- Closes one end of a magnet rotor and takes the correction weight when the rotor is balanced.
- Datum: shaft axis and the end face of the magnets.
- Fits a ground steel seat of 48.08 mm and must stay tight without a key.
- Covers the ends of magnets that reach 92 mm across. It must not short their field.
- A resin-soaked bandage is wound over the magnets and 4 mm onto this ring's rim.
- Correction weight is putty, added on both ends of the rotor at any angle.
- 2,000 rpm; up to 140 °C; 0.9 mm clear of the stator outside the bandage.
- Shaft seat beyond the core: 8 mm to a collar at the front, 10 mm at the rear.
- 3,000 a year.

Steel at the magnets' ends would lead their field round from pole to pole, so the ring is aluminium 6061-T6. It is turned from thick tube, which wastes little metal at this shape.

The outside is 92 mm, level with the magnets, so the bandage runs on without a step. The 8 mm thickness fills the room up to the collar and gives the bandage's last 4 mm a firm rim.

Twelve 10 mm through holes at a radius of 36 mm take the putty. Each holds 628 mm³, and at 30° apart any angle can be reached by sharing between two.

The rotor's weight sets their size. At about 2 g/cm³ a full one gives 1.26 g x 36 mm = 45 g mm, and the six on one side 175 g mm together. The rotor weighs about 11 kg, so both rings can right a mass centre 0.03 mm off the axis; balance grade G 2.5 lets 0.012 mm stand at 2,000 rpm, and shrunk rings and glued magnets can easily bring more. Holes of 5 mm at a radius of 38 mm would give only 46 g mm a ring, and right no more than 0.008 mm.

The holes reach in as far as the two 4 mm pin holes in the core's end, at a radius of 33 mm, so ring and core are shrunk on with those about midway between the ring's own holes; the core then closes every hole from behind.

The 48.0 mm bore leaves 0.08 mm of shrink. Aluminium outgrows the shaft by about 0.0006 mm a kelvin, so only some 0.01 mm is left at 140 °C; the bandage's resin also holds the ring. Edges are chamfered 0.5 mm to lead it onto the shaft.

CAD program (build123d, mm):

```python
"""Balance ring."""

from build123d import *

LEAD_IN = 0.5
CORE_BORE = 48
CORE_OD = 84
MAGNET_T = 4
ROTOR_OD = CORE_OD + 2 * MAGNET_T
BALANCE_T, BALANCE_HOLES, BALANCE_HOLE_D, BALANCE_HOLE_R = 8, 12, 10, 36


def half_section(points):
    """A closed outline of (diameter, z), ready to be revolved about Z."""
    with BuildSketch(Plane.XZ) as section:
        Polygon(*[(d / 2, z) for d, z in points], align=None)
    return section.sketch


def ring_profile(bore, outside, length, edge=LEAD_IN):
    return [(bore + 2 * edge, 0), (outside - 2 * edge, 0), (outside, edge), (outside, length - edge),
            (outside - 2 * edge, length), (bore + 2 * edge, length), (bore, length - edge), (bore, edge)]


with BuildPart() as ring:
    revolve(half_section(ring_profile(CORE_BORE, ROTOR_OD, BALANCE_T)), Axis.Z)
    with PolarLocations(BALANCE_HOLE_R, BALANCE_HOLES):  # for balancing putty; the core's pin holes are set midway between them
        Hole(BALANCE_HOLE_D / 2)

result = ring.part
```
